Four of these hold a robot's camera head above its equipment deck, at x = ±75 and y = ±40.

From the deck's top face as datum, the underside of the upper plate is at 235.5. On each axis there is a 6.6 hole through the deck and the rail wall below it, 5 mm of metal together. The upper plate is 6 mm thick, and its holes are countersunk for M6. A circuit board's edge runs 15 mm from the axes.

The head weighs about 6 kg. Somebody may shove a camera with 100 N, up to 446 above the deck and 152 from the middle, which gives a post up to 70 N sideways and 280 N of push or pull. It is dry in there. 600 a year.

If one end gives way and acts as a hinge, the shove bends a post with 70 × 0.2355 = 16.5 N m. A 16 mm round has a section modulus of 402 mm³, so that is 41 MPa, little for 6061-T6. The 280 N along the axis adds about 1 MPa. The diameter also leaves a broad face round each 6.6 hole and stays 7 mm clear of the board.

The bar's outside needs no cut. The lathe faces it to 235.5, breaks the edges by 0.5 and taps M6, 16 deep, in both ends. The ends are alike, so a post can't be fitted upside down. All four must have the same length, or the plate above them would be pulled crooked.

The part in CadQuery (millimetres):

```python
"""Post."""

import cadquery as cq

PITCH = {3: 0.5, 4: 0.7, 5: 0.8, 6: 1.0}  # ISO metric coarse
LEAD_IN = 0.5
SHEET = 3
LID_Z = 361
LID_T = 2
LID_TOP = LID_Z + LID_T
RAIL_H = 20
DECK_Z = LID_TOP + RAIL_H
DECK_TOP = DECK_Z + SHEET
ROOF_Z = 631
SHELL_WALL = 3
BACKING_GAP = 0.5  # between the robot's shell and the upper plate below it
POST_D = 16
POST_THREAD = 16
HEAD_PLATE_T = 6
HEAD_PLATE_TOP = ROOF_Z - SHELL_WALL - BACKING_GAP
HEAD_PLATE_Z = HEAD_PLATE_TOP - HEAD_PLATE_T


def tapped(body, face, d, depth):
    """A blind thread, with the core hole two pitches deeper."""
    body = body.faces(face).workplane(origin=(0, 0, 0)).hole(d, depth)
    return body.faces(face).workplane(origin=(0, 0, 0)).hole(d - PITCH[d], depth + 2 * PITCH[d])


post = (
    cq.Workplane("XY")
    .circle(POST_D / 2)
    .extrude(HEAD_PLATE_Z - DECK_TOP)
    .faces("<Z or >Z")
    .edges()
    .chamfer(LEAD_IN)
)
for end in (">Z", "<Z"):
    post = tapped(post, end, 6, POST_THREAD)

result = post
```
